- Five a year are needed, one for the processor of each small flying camera.
- The processor is 14 x 14 mm with a flat top, which is the datum, z = 0. The camera draws up to 3.5 W, nearly all of it here. Thermal adhesive holds the part to the processor.
- A cover's roof has its outer face at z 2.4, with a round opening of 22 mm, centred 0.8 mm behind the processor's middle.
- The part may stand up to 0.5 mm above the roof; on the bench a fan sits there and blows down.
- Flights last 3 minutes in a dry hall at up to 30 °C. Every gram counts, as the craft weighs 72 g.

Heat has to get from the chip to the air above the roof. A flat plate of 5052 aluminium does this with little loss: 2.5 mm over 196 mm² at 138 W/mK drops 0.3 K at 3.5 W.

I make it as large as the chip, 14 x 14 mm with 1 mm corners, so it lines up by eye and clears the opening by 0.9 mm at the nearest corner. At 2.5 mm thick it ends 0.1 mm above the roof and weighs 1.3 g. Fins would add area, but within the 2.9 mm allowed they could stand only 1.9 mm high on a 1 mm base. Seven of them, 1 mm thick, would about double the area. In still air that is still far too little for 3.5 W. Under the fan or in the airstream it would help, but the fins would have to be milled, so I stay with the flat plate unless the chip proves too hot.

Cutting by laser from sheet needs no tool; tumbling takes off the burrs, and anodising protects the surface.

The plate's top and sides have only about 330 mm². In still air, at about 15 W/m²K, they shed 5 mW per kelvin, so 3.5 W would need a plate 700 K hotter than the air. It stores little either: 1.3 g takes up 1.2 J per kelvin, so at 3.5 W the plate alone would warm by 3 K a second. On the bench the fan must therefore run whenever the camera works. In flight there is no fan, and the chip depends on the airstream and on what its board takes up; neither is known. The chip's temperature in a 3-minute flight has to be measured, working up from short hops, and the camera's load cut if it nears the chip's limit.

The part in CadQuery (millimetres):

```python
"""Heat sink."""

import cadquery as cq

CHIP_W = 14
SINK_T, SINK_R = 2.5, 1  # a flat plate on the processor, level with the shell's roof

result = (
    cq.Workplane("XY")
    .rect(CHIP_W, CHIP_W)
    .extrude(SINK_T)
    .edges("|Z")
    .fillet(SINK_R)
)
```
